This is the black badge on the chest of a yellow toy robot, purely for looks, 100,000 a year.

It sits in a shallow pocket in the chest. Datum is the pocket's floor, with x across and y up. The pocket is a trapezium with corners at x ±4.8, y -4.7 and x ±6.7, y 2.3, rounded by about 1.5 mm, and only 0.4 mm deep. Two holes of 1.9 mm go through the floor at x ±2.8, y -2.7.

Behind the floor a pivot lug sweeps past, so keep within 4 mm there. The badge should stand visibly proud, with a detail line across it. It carries no working load, but a child will try to lift its edge with a fingernail, and it must stay on.

A fingernail needs an edge to get under, so I sink the edge in the pocket with 0.1 mm of gap and bevel the front by 0.65 mm over the last 0.4 mm of height. The panel is 1.3 mm thick and stands 0.9 mm proud.

It is moulded in black ABS and glued. The back offers roughly 70 mm² to the adhesive. Two pegs, 1.75 mm at the tip and 2.2 mm long, drop into the holes and hold the panel straight while the glue sets; they stay well clear of the lug.

The detail line is a groove 8.4 x 0.6 mm and 0.3 mm deep. The mould parts at the back face, and the gate is on a peg's tip, where no mark shows.

The model, in FreeCAD:

```python
"""Chest panel."""

import math
import FreeCAD as App
import Part
from FreeCAD import Vector

DRAFT = 1
CORE_DRAFT = 0.6
LINE_W, LINE_DEEP = 0.6, 0.3  # panel lines
PANEL = ((-4.7, -4.6, 1.4), (4.7, -4.6, 1.4), (6.6, 2.2, 1.6), (-6.6, 2.2, 1.6))
PANEL_T = 1.3
PANEL_PEGS = ((-2.8, -2.7), (2.8, -2.7))
PANEL_PEG_L = 2.2
PEG_D = 1.8


def outline(points, grow=0, z=0):
    """A wire from corners (x, y, radius), listed anticlockwise, and grown all round."""
    corners = [Vector(p[0], p[1], z) for p in points]
    arcs = []
    for point, before, corner, after in zip(points, corners[-1:] + corners, corners, corners[1:] + corners[:1]):
        u, v = (before - corner).normalize(), (after - corner).normalize()
        a, b = v.cross(Vector(0, 0, 1)), Vector(0, 0, 1).cross(u)
        moved = corner + (a + b) * (grow / (1 + a.dot(b)))
        radius = point[2] + grow
        half = u.getAngle(v) / 2
        inward = (u + v).normalize()
        start = moved + u * (radius / math.tan(half))
        middle = moved + inward * (radius / math.sin(half) - radius)
        end = moved + v * (radius / math.tan(half))
        arcs.append((start, middle, end))
    edges = []
    for arc, following in zip(arcs, arcs[1:] + arcs[:1]):
        edges.append(Part.Arc(*arc).toShape())
        edges.append(Part.LineSegment(arc[2], following[0]).toShape())
    return Part.Wire(edges)


def taper(length, draft=DRAFT):
    return abs(length) * math.tan(math.radians(draft))


def pin(at, d, root, tip, draft=CORE_DRAFT):
    """A boss, peg or cored hole along z: d holds at its tip, and the draft widens it toward its root."""
    return Part.makeCone(d / 2 + taper(tip - root, draft), d / 2, abs(tip - root),
                         Vector(*at, root), Vector(0, 0, tip - root))


panel = Part.makeLoft([outline(PANEL), outline(PANEL, -0.05, PANEL_T - 0.4), outline(PANEL, -0.7, PANEL_T)], True, True)
panel = panel.cut(Part.makeBox(8.4, LINE_W, 2 * LINE_DEEP, Vector(-8.4 / 2, -2.7 - LINE_W / 2, PANEL_T - LINE_DEEP)))
panel = panel.multiFuse([pin(at, PEG_D - 0.05, 0, -PANEL_PEG_L) for at in PANEL_PEGS])

result = panel
Part.show(result)
```
